We have a 3 mm sheet wall, 1.9 m long, that stands along a stone table and must be held at its foot from inside. Three of these small pieces do that; its ends are held elsewhere.

Take as datum the line where the wall's inner face meets the table top. The stone has an M6 thread 8 mm inward from the wall. The wall has a 4.5 mm hole 12 mm above the table, 18 mm further along than the M6 thread. The wall goes on after the piece is fixed, and its screw is driven from outside.

A person leaning on the wall can push each foot point sideways with 170 N. Up to 50 mm above the table, moving machine parts pass as close as 30 mm inward from the wall. Annual need: 300.

A plain block is enough: a 20 mm length sawn from 40 x 16 mm flat 6061 bar, with two drilled holes and one thread. A bent bracket would need a bend and give the wall's screw less thread.

The M6 clearance hole runs vertically through the middle of the 16 mm thickness, 8 mm from the wall. The M4 thread runs across the full 16 mm, 12 mm up. The holes are 18 mm apart along the block, so they miss each other.

A push of 170 N at 12 mm height makes 2 N m. The M6 screw resists it over the 8 mm to the block's edge with 255 N, a small part of its clamping force. The block ends 14 mm short of the passing parts. It stays bare, as it is hidden and dry.

The part in build123d (millimetres):

```python
"""Housing block."""

from build123d import *

UP = (0, 0, 1)
LEFT = (-1, 0, 0)
CUT = Mode.SUBTRACT
CLEAR = {3: 3.4, 4: 4.5, 5: 5.5, 6: 6.6, 8: 9, 10: 11}
WALL_T = 3
BLOCK = (16, 40, 20)


def frame(origin, z=UP, x=None):
    return Location(Plane(origin, x_dir=x, z_dir=z))


def sunk(many, depth):
    return [s * Pos(0, 0, -depth) for s in many]


BLOCK_SCREW, WALL_SCREW = frame((BLOCK[0] / 2, -8, BLOCK[2])), frame((-WALL_T, 10, 12), LEFT)


def block(x, y, z, mode=Mode.ADD):
    with Locations((sum(x) / 2, sum(y) / 2, sum(z) / 2)):
        Box(abs(x[1] - x[0]), abs(y[1] - y[0]), abs(z[1] - z[0]), mode=mode)


def outline(points, radius=0):
    """A closed outline; a third number is that corner's radius."""
    with BuildSketch() as sketch:
        Polygon(*[p[:2] for p in points], align=None)
        for p in points:
            if r := (p[2] if len(p) > 2 else radius):
                fillet(sketch.vertices().sort_by_distance((p[0], p[1], 0))[0], r)
    return sketch.sketch


def span(half):
    return -half, half


def turned(profile, mode=Mode.ADD):
    """Revolves (radius, z) corners about z."""
    revolve(Plane.XZ * outline(profile), Axis.Z, mode=mode)


def holes(at, profile):
    with BuildPart() as cutter:
        turned([(0, profile[0][1]), *profile] + ([(0, profile[-1][1])] if profile[-1][0] else []))
    with Locations(*at):
        add(cutter.part, mode=CUT)


def through(at, d, depth, above=0):
    holes(at, [(d / 2, above), (d / 2, -depth)])


with BuildPart() as part:
    block((0, BLOCK[0]), span(BLOCK[1] / 2), (0, BLOCK[2]))
    through([BLOCK_SCREW], CLEAR[6], BLOCK[2])
    through(sunk([WALL_SCREW], WALL_T), 4, BLOCK[0])

result = part.part
```
